Design the seal of a twist-on weather cap. It has two jobs: keep water out of the socket, and push the cap outwards so that its lugs stay clicked behind the socket's ring.

Measure from the cap's inner floor, on which the seal lies. The floor surrounds a 72.9 mm neck and ends at a wall of 89.7 mm bore. A shoulder of the cap, 75 mm in diameter, comes down to 2.5 mm above the floor and should grip the seal so that it turns with the cap.

When shut, the ring's flat face is 3.2 mm above the floor. It is unbroken only between 84 and 88.6 mm diameter; further in, it has notches. While locking, the cap sinks up to 0.6 mm closer. Aim for 20 to 35 N of push when shut, from -30 to +50 °C. We need 10,000 a year.

A solid ring squeezed by the cap would be far too stiff for 20 to 35 N over that travel, so the seal works by bending. From a flat foot a lip flares outwards, about 1.8 mm thick at its root and 1.2 near its tip. It stands 4.4 mm high against a face at 3.2, so it bends 1.2 mm, and has room for 0.6 more while locking. I estimate 27 N in silicone of 50 Shore A, with a modulus of about 2.4 MPa; that is to be tested. The push grows with the modulus, so the hardness must be on the order: 70 Shore A would pass 35 N.

The tip lies on an 85.6 mm circle, inside the unbroken band of the face.

The foot has 73 mm bore and is 2.5 thick. A rib at its inner edge stands 0.7 mm higher and is pinched under the cap's shoulder, which seals the inside and stops the seal turning.

Silicone stays springy in the cold. It is compression moulded, with the mould parted under the lip so that no flash crosses the sealing edge.

CAD program (FreeCAD, mm):

```python
"""Cap seal. The cap pinches its inner rib; the bayonet ring's face bends its raised lip, which springs the lugs onto the detent."""

import FreeCAD as App
import Part
from FreeCAD import Vector

CAP_H = 11
CAP_FLOOR = 3
DISC_D = 75
LUG_T = 2.4
SEAL_D, SEAL_BORE, SEAL_T, SEAL_ROOT_D, SEAL_TIP_D = 87.4, 73, 2.5, 79.4, 85.6
SEAL_FOOT_D, SEAL_FLEX, SEAL_RIB, SEAL_EDGE = 82.2, 1.2, 0.7, 0.7
LIP_TOP = 2.4
CAP_SHUT = CAP_H - LUG_T - LIP_TOP
SEAL_H = CAP_SHUT + SEAL_FLEX - CAP_FLOOR

bore, foot, tip = SEAL_BORE / 2, SEAL_FOOT_D / 2, SEAL_TIP_D / 2
points = [(bore, 0), (foot, 0), (foot, SEAL_T / 2), (SEAL_D / 2, SEAL_H - SEAL_EDGE), (tip + 0.2, SEAL_H),
          (tip - 0.2, SEAL_H), (SEAL_ROOT_D / 2, SEAL_T), (DISC_D / 2 - 0.1, SEAL_T),
          (bore + SEAL_RIB, SEAL_T + SEAL_RIB), (bore, SEAL_T + SEAL_RIB)]
profile = Part.makePolygon([Vector(x, 0, z) for x, z in points + points[:1]])
seal = Part.Face(profile).revolve(Vector(0, 0, 0), Vector(0, 0, 1), 360)

result = seal
Part.show(result)
```
